The base plate of a 140 kg indoor robot ties its wheels, battery and covers together. Datum: plate underside, under the lamp column; nose toward -y; mm.

M12 caster stems stand at (±202.5, -270) and (±192, 340), each loaded up to 700 N when the robot rocks. Drive motors, 58 square with plugs reaching 38 ahead, pass up at (±129, 35) and swing a few degrees. Their springs push up at (±132, 111) on M6 screws, and M6 stop rods pass at (±100, 111).

A battery, 115 wide, stands through the plate from y -78 to 302 and leaves to the rear. A steel tub, 126 wide, is welded beneath it.

Cover screws, M5: (±264, -110, 150 and 330), (±130, 439), (±121, -383), (±82, -396). Control units sit on top with M3 to M5 screws. The drives swing on brackets welded beneath at (±124, -145). At the nose, the front cover's charging recess, 100 wide, reaches back to y -388; behind it an upright nose plate, 100 wide and 3 thick, is welded on with its back at y -373. The charging leads pass at (45, -330) in a grommet for a 28 hole. The covers' inner faces lie 280 from the centreline. Dry rooms; 300 a year.

One flat piece of 8 mm S235 does this, laser cut, then drilled and tapped. The thickness gives an M5 screw up to 1.6 diameters of thread, so the control units need no nuts underneath. The steel welds directly to the tub.

The battery needs a slot 122 mm wide, open to the rear. This splits the plate over more than half its length; the welded tub joins the two sides again.

The body is 470 mm wide. Only tabs reach out to 276 mm for the side covers' screws.

Motor openings are 70 x 88 mm, longer fore and aft, where the motors swing and their plugs stick out. The stop rods swing too, so they pass through slots 28 x 8 mm. The casters have plain 12.5 mm holes.

The model, in build123d:

```python
"""Chassis plate."""

from math import radians, sqrt, tan
from build123d import *

HALF_LENGTH = 465
HALF_WIDTH = 290
WALL, DRAFT = 4, 3  # all covers are vacuum formed over raised tools
SKIRT_Z = 50
FRONT_SKIRT_Y = -432
FRONT_SKIRT_Z = 45
FRONT_SKIRT_R = 365
DOCK_DEPTH = 40
BLOCK = (26, 24, 10)
BLOCK_SCREW = 16
AXLE_Y = 35
CASTER_SPAN = 305
CASTER_TRACK = 405
REAR_CASTER_TRACK = 384  # as wide as still swivels inside the closed skirts
STEEL = 3
HEAVY = 4
FLOOR_Z = 150
FLOOR_T = 8
FLOOR_TOP = FLOOR_Z + FLOOR_T
PLATE_X = 235
NOSE_Y = FRONT_SKIRT_Y + DOCK_DEPTH + WALL + 12  # front face of the nose plate
DRIVE_PACK = (115, 380, 160)
DRIVE_PACK_Y = 112
PAD_GAP = 6
TUB_FRONT = DRIVE_PACK_Y - DRIVE_PACK[1] / 2 - PAD_GAP
DOOR = (122, 66)
SHELF_Y, SHELF_L, SHELF_SCREW_X = 30, 340, 78
CARRIER_X = 124
CARRIER_W = 76
CHEEK_X = CARRIER_X + CARRIER_W / 2  # the face that bears the bearing housing
GEARBOX = (58, 62)
MOTOR_X = CHEEK_X - HEAVY - GEARBOX[0] / 2
SPRING_X = 132
SPRING_Y = AXLE_Y + 76
SEAT_THREAD = 6
REBOUND_X = 100
REBOUND_SLOT = (28, 8)
POWER_BOARD = (105, 176, (-47.5, -9), (2, -20), (31, 3))
BOARD_INSET = 5
DOCK_GROMMET_AT = (45, -330)
DOCK_GROMMET_HOLE = 28
COMPUTER = (112, 124, 48), (90, 140), (-148, -124, FLOOR_TOP)
ROUTER = (100, 90, 28), (80, 106), (-148, 208, FLOOR_TOP)
CONTACTOR_PITCH = (60, 0)
DRIVE_CONTACTOR_AT = (0, -197, FLOOR_TOP)
SAFETY_AT = (148, 207, FLOOR_TOP)
RAIL_L = 130
CLEAR = {3: 3.4, 4: 4.5, 5: 5.5, 6: 6.6, 8: 9, 10: 10.5, 12: 12.5}  # clearance holes


def slope(degrees):
    return tan(radians(degrees))


def rounded(corners):
    """A face through corners (u, v) or (u, v, radius)."""
    face = Face(Wire.make_polygon([c[:2] for c in corners]))
    for u, v, *radius in corners:
        if radius and radius[0]:
            face = face.fillet_2d(radius[0], [face.vertices().sort_by_distance((u, v, 0))[0]])
    return face if face.normal_at().Z > 0 else -face


def both_sides(half):
    """A whole outline from the corners of its +x half."""
    return half + [(-u, *rest) for u, *rest in reversed(half)]


def grid(pitch, at=(0, 0)):
    """Two or four places about a middle."""
    return sorted({(at[0] + i * pitch[0] / 2, at[1] + j * pitch[1] / 2) for i in (-1, 1) for j in (-1, 1)})


def discs(d, places=((0, 0),), plane=Plane.XY):
    """A sketch of circles, for holes and bosses."""
    with BuildSketch(plane) as sketch:
        with Locations(*places):
            Circle(d / 2)
    return sketch.sketch


def panes(size, r, places=((0, 0),), plane=Plane.XY):
    """A sketch of rectangles with round corners, for windows, pockets and cases."""
    with BuildSketch(plane) as sketch:
        with Locations(*places):
            RectangleRounded(*size[:2], r) if r else Rectangle(*size[:2])
    return sketch.sketch


def slots(size, places=((0, 0),), plane=Plane.XY, rotation=0):
    with BuildSketch(plane) as sketch:
        with Locations(*places):
            SlotOverall(*size, rotation=rotation)
    return sketch.sketch


CUT = Mode.SUBTRACT


def on_flat(x, y, z, facing):
    """A block's place on a flat wall whose inner face passes through x, y, z."""
    return Pos(x, y, z) * Rot(0, 0, facing) * Pos(-BLOCK_SCREW, 0)


def on_bow(y, r, z, facing):
    """A block's place inside a wall that is curved with the inner radius r about (0, y)."""
    return Pos(0, y, z) * Rot(0, 0, facing) * Pos(sqrt(r ** 2 - BLOCK[1] ** 2 / 4) - BLOCK_SCREW, 0)


SKIRT_LEAN = (FLOOR_TOP - SKIRT_Z) * slope(DRAFT) + WALL
SKIRT_TABS = (-110, 150, 330)
SKIRT_BLOCKS = {
    "Left skirt": [on_flat(HALF_WIDTH - SKIRT_LEAN, y, FLOOR_TOP, 0) for y in SKIRT_TABS],
    "Right skirt": [on_flat(SKIRT_LEAN - HALF_WIDTH, y, FLOOR_TOP, 180) for y in SKIRT_TABS],
    "Rear skirt": [on_flat(x, HALF_LENGTH - SKIRT_LEAN, FLOOR_TOP, 90) for x in (-130, 130)],
    "Front skirt": [on_bow(FRONT_SKIRT_Y + FRONT_SKIRT_R, FRONT_SKIRT_R - (FLOOR_TOP - FRONT_SKIRT_Z) * slope(DRAFT) - WALL, FLOOR_TOP, 270 + a) for a in (-21, -14, 14, 21)],
}


def plan_of(*groups):
    """The x and y of places."""
    return [(place.position.X, place.position.Y) for group in groups for place in group]


CASTERS = {f"{end} {hand}": (s * track / 2, AXLE_Y + t * CASTER_SPAN) for end, t, track in (("front", -1, CASTER_TRACK), ("rear", 1, REAR_CASTER_TRACK))
           for hand, s in (("left", 1), ("right", -1))}
POWER_BOARD_AT = (150, -107)
SHELF_SCREWS = grid((2 * SHELF_SCREW_X, SHELF_L - 120), (0, SHELF_Y))


def board_holes(size, at=(0, 0)):
    return grid((size[0] - 2 * BOARD_INSET, size[1] - 2 * BOARD_INSET), at) + [(at[0] + x, at[1] + y) for x, y in size[2:]]


def screws_of(unit):
    return grid(*unit[1:])


tab_x, rear = HALF_WIDTH - SKIRT_LEAN - 4, HALF_LENGTH - SKIRT_LEAN - 4
tabs = [corner for y in SKIRT_TABS for corner in ((PLATE_X, y - 22, 6), (tab_x, y - 16, 6), (tab_x, y + 16, 6), (PLATE_X, y + 22, 6))]
outline = both_sides([(60, NOSE_Y + STEEL), (60, -410, 6), (150, -383, 10), (150, -305, 20), (PLATE_X, -305, 30), *tabs, (PLATE_X, 375, 20), (150, rear, 10),
                      (DOOR[0] / 2, rear, 6), (DOOR[0] / 2, TUB_FRONT - 1, 4)])
with BuildPart() as plate:
    with BuildSketch():
        add(rounded(outline))
        add(panes((70, 88), 6, grid((2 * MOTOR_X, 0), (0, AXLE_Y))), mode=CUT)
        add(discs(DOCK_GROMMET_HOLE, [DOCK_GROMMET_AT]), mode=CUT)
        add(discs(CLEAR[12], CASTERS.values()), mode=CUT)
        add(discs(CLEAR[5], plan_of(*SKIRT_BLOCKS.values())), mode=CUT)
        add(discs(CLEAR[SEAT_THREAD], grid((2 * SPRING_X, 0), (0, SPRING_Y))), mode=CUT)
        add(slots(REBOUND_SLOT, grid((2 * REBOUND_X, 0), (0, SPRING_Y + 2.5)), rotation=90), mode=CUT)
        add(discs(5, SHELF_SCREWS), mode=CUT)
        add(discs(4, screws_of(COMPUTER) + screws_of(ROUTER) + grid(CONTACTOR_PITCH, DRIVE_CONTACTOR_AT) + grid((0, RAIL_L - 18), SAFETY_AT)), mode=CUT)
        add(discs(3, board_holes(POWER_BOARD, POWER_BOARD_AT)), mode=CUT)
    extrude(amount=FLOOR_T)

result = plate.part
```
